- Function: shelter a safety scanner at a truck's rear corner from falling things and pallet edges.
- Datum: the truck's flank for widths (outward), the scanner's axis for lengths, the floor for heights.
- Scanner: 80 square, centred 34 out. It hangs under a shelf whose top is 246 high. A screw with a 14 mm head, 26 behind the axis, must be reachable from above.
- Guard: 4 mm steel. Its outer wall ends 78 out. The head of the scanner's side screw stands 8 out from that wall, 28 ahead of the axis and 232 high. Only the part within 14 of the flank reaches 265 high and can carry this piece, from about 100 ahead of the axis forward. The rest stops at 246.
- Body corner: curves away at 220 radius, from 164 ahead of the axis.
- Room: up to 150 out. Nobody stands on it.
- 400 a year, left and right.

A flat plate lying on the one high part of the guard covers the front two thirds of the scanner and leaves a gap of 19 mm above the shelf. I cut it by laser from 4 mm S355, as thick as the guard it is welded to. Being flat, it serves the other side turned over, so there is one piece to stock.

From a narrow tongue at the flank, 139 ahead of the axis, it widens as the guard slants outward. It ends 88 out, 10 past the guard's wall, so a pallet's edge that scrapes past at the gap's height meets the plate first. For that alone, 3 past the wall would do. But an upright load also reaches down to the side screw, whose head stands 86 out: it would meet that head first, 5 past such a plate. At 88 out the plate stands 2 past the head and takes this knock too.

Its rear edge stops 14 behind the axis. The shelf's screw begins 19 behind, so a key reaches it without removing anything. The inner edge starts 1 mm clear of the body's corner and leans in to 10 inside the flank, 4 past the scanner's side. From there it runs straight back, while the body curves away.

The outer corners are rounded with radii of 30 to 36, so that film and clothing don't catch. At the outer rear corner, a radius of 48 would start to curve in beside the side screw and leave only 0.3 mm past the back of its head; with 36 the edge runs straight past it.

The model, in CadQuery:

```python
"""Scanner roof.

x runs outward from the truck's middle, with the flank at 400; y runs aft, with the scanner's axis at 874.
z = 0 is the middle of the plate's thickness, 267 above the floor.
"""

import cadquery as cq

BODY_HALF = 400
SHIELD_T = 4
SHIELD_OUT = 478


def outline(*corners):
    """A flat shape through corners (u, v), or (u, v, radius) where it is rounded."""
    points = [c[:2] for c in corners]
    flat = cq.Sketch().polygon(points + points[:1])
    for u, v, r in (c for c in corners if len(c) == 3):
        flat = flat.reset().vertices(cq.selectors.NearestToPointSelector((u, v, 0))).fillet(r)
    return flat.reset()


roof = (
    cq.Workplane("XY")
    .workplane(offset=-SHIELD_T / 2)
    .placeSketch(outline((BODY_HALF, 735), (BODY_HALF + 8, 735, 4), (450, 775, 30), (SHIELD_OUT + 10, 815, 30), (SHIELD_OUT + 10, 888, 36), (390, 888, 36), (390, 800, 30)))  # ends 2 past the head of the scanner's side screw
    .extrude(SHIELD_T)
)

result = roof
```
